In a quadcopter's nose a small camera tilts by hand about a level axis and stays where it is put; one of these parts holds it at each side, 6,000 a year. The camera is 20 mm wide at its pivots, with a 1 mm friction washer and an M2 screw on each side. Above and below stand two plates, 20 mm apart, 3 mm thick and free to be slotted, whose front edge is 8 mm ahead of the pivot, and a 5 mm standoff passes between them with its axis 5.5 mm behind the pivot and 16 mm from the camera's middle.

The washer ends 11 mm from the camera's middle and the standoff begins at 13.5, so there is 2.5 mm for the cheek. I make it 2 mm thick, which leaves 0.5 mm.

It's a flat piece, drilled and routed from phenolic laminate, which needs no mould. It fills the 20 mm between the plates. Two tabs at the top and two at the bottom, 6 mm long and 17 mm apart, enter slots in them, so it needs no screws of its own and can't turn when the camera is tilted. Drilled reliefs at the tabs' roots let the cheek seat flat against the plates.

The front edge is 7.5 mm ahead of the pivot, just inside the plates' edge, and the cheek runs 19.5 mm back to spread its tabs. The pivot hole is 2.2 mm for the M2 screw, which squeezes cheek, washer and camera together. A window behind it saves a little mass.

The model, in CadQuery:

```python
"""Camera cheek, lying flat. x runs back from the quadcopter's centre, so the pivot is at x = -141; y runs up from the pivot."""

import cadquery as cq

PLATE, BAY = 3, 20
M2_HOLE = 2.2
RELIEF_D = 1.2
RELIEF_IN = 0.3
CAMERA_X = -141
CAM_CHEEK = 2
CAM_TABS_X = (-143.7, -126.7)
CAM_TAB_L = 6
CAM_CHEEK_X = (-148.5, -121.5)
BOTH = (1, -1)

body = (
    cq.Workplane("XY")
    .center(sum(CAM_CHEEK_X) / 2, 0)
    .rect(CAM_CHEEK_X[1] - CAM_CHEEK_X[0], BAY)
    .extrude(CAM_CHEEK)
    .edges("|Z")
    .fillet(0.6)
)

# Tabs on both long edges, and the reliefs at their roots.
tabs = (
    cq.Workplane("XY")
    .pushPoints([(x, 0) for x in CAM_TABS_X])
    .rect(CAM_TAB_L, BAY + 2 * PLATE)
    .extrude(CAM_CHEEK)
    .edges("|Z")
    .fillet(0.4)
)
reliefs = (
    cq.Workplane("XY")
    .pushPoints([
        (x + s * (CAM_TAB_L / 2 + RELIEF_IN), t * (BAY / 2 + RELIEF_IN))
        for x in CAM_TABS_X for s in BOTH for t in BOTH
    ])
    .circle(RELIEF_D / 2)
    .extrude(CAM_CHEEK)
)

window = (
    cq.Workplane("XY")
    .center(CAM_TABS_X[1] - 2, 0)
    .rect(8, 11)
    .extrude(CAM_CHEEK)
    .edges("|Z")
    .fillet(2.5)
)
pivot = cq.Workplane("XY").center(CAMERA_X, 0).circle(M2_HOLE / 2).extrude(CAM_CHEEK)

result = body.union(tabs).cut(reliefs).cut(window).cut(pivot)
```
